This deck closes the top of a robot arm's base cage and carries the motor and rollers that turn the arm. Datum: the turning axis.

- Six 4-40 posts below, on an 88.9 mm circle at 30°, 90° and so on every 60°.
- A standard servo hangs underneath with its shaft on the axis. Its case, 40.6 × 19.8 mm, is centred at x = 10.15 and rises through the deck. Its lugs span 53.4 mm, have holes on 48 × 10 mm, and carry a 1.2 mm rib along their middle.
- Five roller cradles stand on top, 26 mm from the axis and evenly spaced. Each has a 5.6 mm round foot with two keys, 2.2 mm wide and 5.6 mm over both along the radius, and is screwed from below between the keys by a 2.2 mm screw with a 5 mm flange.

One roller may press with 22 N; the servo stalls at 0.40 N m. Classroom use, with falls. Quantity: 1,000 a year.

Everything here is a hole in a flat plate, so it is laser-cut from 3.2 mm polycarbonate, which takes snap rivets and falls without cracking. A circle of 98.4 mm leaves 3.1 mm outside the post holes.

The servo's window is 41 × 20.4 mm, a few tenths over the case. A 2.4 mm slot through it takes the lugs' ribs, so the lugs lie flat against the plate. Four 4.2 mm holes take 4 mm rivets.

The rollers' angles aren't free. With one at 0°, it would stand in the servo's window, which reaches x = 30.65. I start at 180° instead, and the nearest two cradles then keep 2.5 mm of plate beside the window.

Each cradle gets one radial slot, 5.8 × 2.4 mm. It takes both keys with 0.1 mm on each side and lets the screw through between them, so a single cut-out sets the direction and fastens the cradle. The screw's flange bridges the slot.

The model, in CadQuery:

```python
"""Upper disc."""

from math import cos, radians, sin
import cadquery as cq

SHEET = 3.2  # 1/8 inch polycarbonate
SCREW_CLEAR = 3.3
RIVET_HOLE = 4.2
SERVO_MID = 10.15  # from the shaft to the middle of the case
LUG_SPAN = 53.4
LUG_PITCH = (48, 10)
LUG_HOLES = [(SERVO_MID + sx * LUG_PITCH[0] / 2, sy * LUG_PITCH[1] / 2) for sx in (-1, 1) for sy in (-1, 1)]
WINDOW = (41, 20.4)
RIB_SLOT = 2.4  # as wide as the laser needs
DISC_D = 98.4
POST_R = 44.45
POST_ANGLES = (90, 150, 210, 270)
TRAY_POST_ANGLES = (-30, 30)
ROLLER_R = 26
ROLLER_COUNT = 5
CRADLE_STEM = 5.6
CRADLE_KEY, KEY_PLAY = (1.3, 2.2, 1.6), 0.2


def polar(radius, angle):
    return (radius * cos(radians(angle)), radius * sin(radians(angle)))


POSTS = [polar(POST_R, a) for a in POST_ANGLES]
TRAY_POSTS = [polar(POST_R, a) for a in TRAY_POST_ANGLES]


def servo_seat():
    """The standard servo's window, with slots for the lugs' ribs and four rivet holes on 48 x 10."""
    window = cq.Workplane("XY").center(SERVO_MID, 0).rect(*WINDOW).extrude(SHEET)
    ribs = cq.Workplane("XY").center(SERVO_MID, 0).slot2D(LUG_SPAN, RIB_SLOT).extrude(SHEET)
    rivets = cq.Workplane("XY").pushPoints(LUG_HOLES).circle(RIVET_HOLE / 2).extrude(SHEET)
    return window.union(ribs).union(rivets)


# for each cradle's screw and keys
cradles = (
    cq.Workplane("XY")
    .polarArray(ROLLER_R, 180, 360, ROLLER_COUNT)
    .rect(CRADLE_STEM + KEY_PLAY, CRADLE_KEY[1] + KEY_PLAY)
    .extrude(SHEET)
    .edges("|Z")
    .fillet(0.3)
)

seat = servo_seat()
disc = (
    cq.Workplane("XY")
    .circle(DISC_D / 2)
    .pushPoints(POSTS + TRAY_POSTS)
    .circle(SCREW_CLEAR / 2)
    .extrude(SHEET)
    .cut(cradles)
    .cut(seat)
)

result = disc
```
